Ground glass joints stick. On this evaporator a ring behind the flask must push it off its cone, by hand and without tools. Distances run along the axis from a shoulder toward the flask.

- The ring works on an outside thread, 35 x 2 mm, that runs from the shoulder at 0 to 16.5 mm.
- Beyond the thread a glass tube passes through, 24 mm across, with a collar 31 mm across from 23.5 to 26.5 mm. The ring must pass over this collar.
- The flask's end face is at 28.5 mm. It is 37 mm across with a 29 mm bore.
- A clip behind the collar holds the flask on. It begins at 21.5 mm, so the parked ring must end short of that, and the clip is pulled off before the ring is used.
- Freeing a stuck flask takes a hand torque of about 0.3 N m.
- Solvent drips and ethanol wiping occur.
- 1,000 a year are needed.

The ring has to reach over the collar and still land on the flask's narrow face. A lip with a 32.4 mm bore does both: it clears the collar by 0.7 mm all round and covers the outer 2.3 mm of the glass.

Parked against the shoulder, the ring ends at 19.5 mm, so it travels 9 mm, or four and a half turns, before it pushes. About 7.5 mm of thread is then still engaged, nearly four turns.

Polypropylene stands the solvents and is kind to glass. The ring is moulded on an unscrewing core, with a 3 mm wall over the thread and a 2 mm lip. A plain outside would give the mould nothing to hold the ring by, and it would turn with the core. Twelve half-round ribs along the outside, 1 mm high and 2 mm wide, hold it still and also give wet fingers a hold. They start at the open end and taper toward the lip, so the ring still slips out of the mould endways. It is 43 mm across the ribs, so 0.3 N m asks for about 14 N at the fingers.

CAD program (FreeCAD, mm):

```python
"""Flask remover, parked. z runs toward the flask; the shoulder, 0 in the brief, is at z = 56.5."""

import FreeCAD as App
import Part
from FreeCAD import Vector

RETAINER_THREAD = (35, 2)
REMOVER_Z, REMOVER_END, REMOVER_R = 56.5, 74, 20.5
RIB_R = 1

r = RETAINER_THREAD[0] / 2

# Tapered outside with a rounded top rim
body = Part.makeCone(REMOVER_R, REMOVER_R - 0.3, REMOVER_END + 2 - REMOVER_Z, Vector(0, 0, REMOVER_Z))
rim = [e for e in body.Edges if e.BoundBox.ZMin > REMOVER_END + 1]
body = body.makeFillet(1, rim)

# Twelve half-round ribs, tapered like the outside, keep the ring from turning with the mould's core
for angle in range(15, 360, 30):
    rib = Part.makeCone(RIB_R, RIB_R - 0.3, REMOVER_END - REMOVER_Z, Vector(REMOVER_R, 0, REMOVER_Z))
    rib.rotate(Vector(0, 0, 0), Vector(0, 0, 1), angle)
    body = body.fuse(rib)

# Bore, with a narrower opening through the lip at the top
bore = Part.makeCylinder(r, REMOVER_END - REMOVER_Z + 1, Vector(0, 0, REMOVER_Z - 1))
opening = Part.makeCylinder(16.2, 4, Vector(0, 0, REMOVER_END - 1))

result = body.cut(bore).cut(opening)
Part.show(result)
```
